A lithium pack slides into a tube of 74 mm bore. Its rear end needs a piece that centres it, keeps it from sliding and lets wet fingers pull it out.

Datum: the pack's end face is z = 0 on the tube's axis, z toward the lid.
- Pack: 930 g; a hexagon 66.4 mm across its rounded corners, 11.5 mm corner radius, two corners level. Its centre is 2.5 mm below the axis.
- Socket on its end face: 22 x 10.5 mm, centred 12 mm below the axis. A plug follows behind it.
- Two 5 mm leads turn back over the top of the pack.
- The lid's rim, 32 to 37 mm in radius, stands at z = 14.5. Inside it is a 64 mm bore, free to z = 45.
- Pull by hand: 50 N.
- The piece stays on the pack for good.
- 25 a year.

One printed piece does all three jobs. A 12 mm deep socket fits the pack's end with 0.1 mm of play and is bonded to it. Outside it is 73 mm across, so it slides in the 74 mm bore and sets the pack 2.5 mm low.

A skirt with a 2 mm wall reaches to z = 14 and turns inward to a lip, which meets the lid's rim with 0.5 mm to spare. The lid thus keeps the pack in place.

Two finger loops stand either side of the plug, each with a 24 x 21 mm opening, and reach to z = 28, inside the lid's hollow. With 25 N on each, the 5 x 4 mm top bar sees at most 25 x 24 / 4 / 16.7 = 9 MPa.

A window lets the socket through, and a 14 mm slot along the top leaves the way free for the leads. Sintered PA12 forms the hollow skirt and loops together and insulates.

The model, in FreeCAD:

```python
"""Pack grip. Two bails beside the plug, each for a finger."""

import math
import FreeCAD as App
import Part
from FreeCAD import Vector

BATTERY_CUP = 64
PACK_CELL = 21.7
PACK_CORNER = 11.5
PACK_DROP = 2.5
HOLDER_OD = 73
HOLDER_WALL = 2
HOLDER_SOCKET = 12
HOLDER_SLOT = 14
GRIP_L = 14
XT90 = (22, 20, 10.5)
XT90_Z = -12


def circle_of(r, count, first=0):
    angles = [math.radians(first + 360 * k / count) for k in range(count)]
    return [(r * math.cos(a), r * math.sin(a)) for a in angles]


def half_section(points):
    """The half section (radius, z) of a turned piece."""
    return Part.Face(Part.makePolygon([Vector(r, 0, z) for r, z in points + points[:1]]))


def pack_section(play=0):
    """Six cells in their sleeve, a little below the tube's axis so that the leads pass over them."""
    r = PACK_CORNER + play
    centres = [Vector(x, y - PACK_DROP, 0) for x, y in circle_of(PACK_CELL, 6)]
    return Part.Face(Part.makePolygon(centres + centres[:1])).makeOffset2D(r)


def pack_holder(length):
    """A socket for the pack's end under z = 0, and a skirt that reaches to the lid; open at the top for the leads."""
    r = HOLDER_OD / 2
    holder = half_section([(0, -HOLDER_SOCKET), (r - 0.5, -HOLDER_SOCKET), (r, 0.5 - HOLDER_SOCKET), (r, length), (BATTERY_CUP / 2, length), (BATTERY_CUP / 2, length - HOLDER_WALL),
                           (r - HOLDER_WALL, length - 2 * HOLDER_WALL), (r - HOLDER_WALL, HOLDER_WALL), (PACK_CELL - 2, HOLDER_WALL), (PACK_CELL - 2, 0), (0, 0)])
    holder = holder.revolve(Vector(0, 0, 0), Vector(0, 0, 1), 360)
    holder = holder.cut(pack_section(0.1).extrude(Vector(0, 0, -HOLDER_SOCKET)))
    plug = Part.makeBox(XT90[0] + 2, XT90[2] + 2, 4 * HOLDER_WALL,
                        Vector(-XT90[0] / 2 - 1, XT90_Z - XT90[2] / 2 - 1, -2 * HOLDER_WALL))
    holder = holder.cut(plug)
    slot = Part.makeBox(HOLDER_SLOT, HOLDER_OD, 2 * (length + HOLDER_SOCKET),
                        Vector(-HOLDER_SLOT / 2, 0, -length - HOLDER_SOCKET))
    return holder.cut(slot)


def rounded(block, z, r):
    """The block with its two edges along x at height z rounded."""
    edges = [e for e in block.Edges if abs(e.CenterOfMass.z - z) < 1e-3 and abs(e.CenterOfMass.y) > 1]
    return block.makeFillet(r, edges)


grip = pack_holder(GRIP_L)
for x in (-25, 21):
    bail = rounded(Part.makeBox(4, 34, 28, Vector(x, -17, 0)), 28, 8)
    window = Part.makeBox(4, 24, 23 - HOLDER_WALL, Vector(x, -12, HOLDER_WALL))
    window = rounded(rounded(window, HOLDER_WALL, 2), 23, 5)
    grip = grip.fuse(bail.cut(window))

result = grip.removeSplitter()
Part.show(result)
```
